A jaw servo's shaft is pulled across its axis by its crank, almost straight down, with up to 280 N at stall. Please design the piece that holds the shaft's outer end on the left side of the head.

Measure from the shaft's axis and the front face of the servo's bracket. The bracket offers two M4 screws from behind, 20 mm above the axis and 11.2 mm to either side; its top edge is 24.5 mm above the axis.

The shaft's end is a sleeve with a 6 mm journal and, behind that, an 8 mm collar; it goes in from the front, through the piece, before the bearing. A 6 x 10 x 3 ball bearing goes on it, and a 14 mm thrust bearing must bear on a face 20 mm in front of the bracket.

Keep clear of these:
- the crank, 6.5 to 11.5 mm in front, with an arm 9.5 wide that swings on the inboard side from 3° to 64° above level;
- its pin at 26 mm radius, with a 7.6 mm screw head reaching 17.5 mm forward;
- a 17 mm spacer on the shaft, ending at 14.9 mm.

Five a year, indoors.

The crank sweeps the inboard side, so the support has to reach over it from above and outboard. In plan it is a C that opens inboard: a 5.5 mm foot on the bracket, a web running forward, and a 4.5 mm leg that hangs down to the shaft.

The web is 7 mm wide and 9 mm high and is set outboard, which leaves about 1.5 mm to the crank's arm at its highest. The leg is 13 mm wide, 1.1 mm from the pin's screw head. With the whole 280 N at the bearing, the web sees 280 x 12.7/94.5 mm³ = 38 MPa where it leaves the foot, so 6061-T6 is ample.

I mill it from the block in three set-ups. The bearing seat is bored from the front, 3.3 mm deep, so the ring sits just below the face and the thrust race lies flat. Behind it an 8.8 mm hole leaves a shoulder and lets the 8 mm collar through. The foot is tapped for the two screws.

The model, in build123d:

```python
"""Left servo support.

x runs back from the bracket's front face, y to the right from the middle of the head, z up from the bracket's top edge.
The shaft's axis is at y = -52.5, z = -24.5. The right support is drawn first, then mirrored.
"""

from functools import cache
from build123d import *

LEAD_IN = 0.3
PRESS = 0.01  # press fit of the ball bearing, off the hole; it also has a shoulder
CHEEK_NECK = 70.8
SERVO_Y, SERVO_Z = 52.5, -24.5
GIANT_HOLES_Y, GIANT_HOLES_Z = (SERVO_Y - 11.2, SERVO_Y + 11.2), (-4.5, -79.5)
SUPPORT_X, SUPPORT_LEG, SUPPORT_W, SUPPORT_WEB, SUPPORT_FOOT, SUPPORT_H, SUPPORT_IN = -20, 4.5, 13, 7, 5.5, 9, 36
JOURNAL, SUPPORT_BORE = 6, 8.8
SUPPORT_FILLET = 1.6
SMALL_BEARING = (JOURNAL, 10, 3)


def outline(corners):
    """A face through corners (x, y, radius)."""
    with BuildSketch() as sketch:
        with BuildLine():
            FilletPolyline(*[c[:2] for c in corners], radius=[c[2] for c in corners], close=True)
        make_face()
    return sketch.sketch


def on_face(point, normal):
    return Location(Plane(origin=point, z_dir=normal))


@cache
def make_right_servo_support():
    """Reaches over the crank and carries the outer end of the servo's shaft."""
    side = SERVO_Y + SUPPORT_W / 2
    with BuildPart() as support:
        extrude(Plane.YZ * outline([(SUPPORT_IN, 0, 0), (SUPPORT_IN, -SUPPORT_H, 0), (CHEEK_NECK - 2.2, -SUPPORT_H, 0.5),
                                    (CHEEK_NECK - 2.2, 0, SUPPORT_H - 1)]), SUPPORT_FOOT, dir=(-1, 0, 0))
        with Locations((0, side, 0)):
            Box(-SUPPORT_X, SUPPORT_WEB, SUPPORT_H, align=Align.MAX)
        with BuildSketch(Plane.YZ.offset(SUPPORT_X)):
            with Locations((SERVO_Y, SERVO_Z)):
                Rectangle(SUPPORT_W, -SERVO_Z, align=(Align.CENTER, Align.MIN))
                Circle(SUPPORT_W / 2)
        extrude(amount=SUPPORT_LEG)
        corners = support.edges().filter_by(Axis.Z).filter_by(lambda e: abs(e.center().Y - side + SUPPORT_WEB) < 0.01)
        fillet(corners, SUPPORT_FILLET)
        with Locations(on_face((SUPPORT_X, SERVO_Y, SERVO_Z), (-1, 0, 0))):
            CounterSinkHole((SMALL_BEARING[1] - PRESS) / 2, SMALL_BEARING[1] / 2 + LEAD_IN, SMALL_BEARING[2] + LEAD_IN, 90)
            Hole(SUPPORT_BORE / 2)
        with Locations(*[on_face((0, y, GIANT_HOLES_Z[0]), (1, 0, 0)) for y in GIANT_HOLES_Y]):
            Hole(4 / 2)
    return support.part


part = make_right_servo_support()
about = Plane.XZ

with BuildPart() as twin:
    add(part)
    mirror(about=about, mode=Mode.REPLACE)

result = twin.part
```
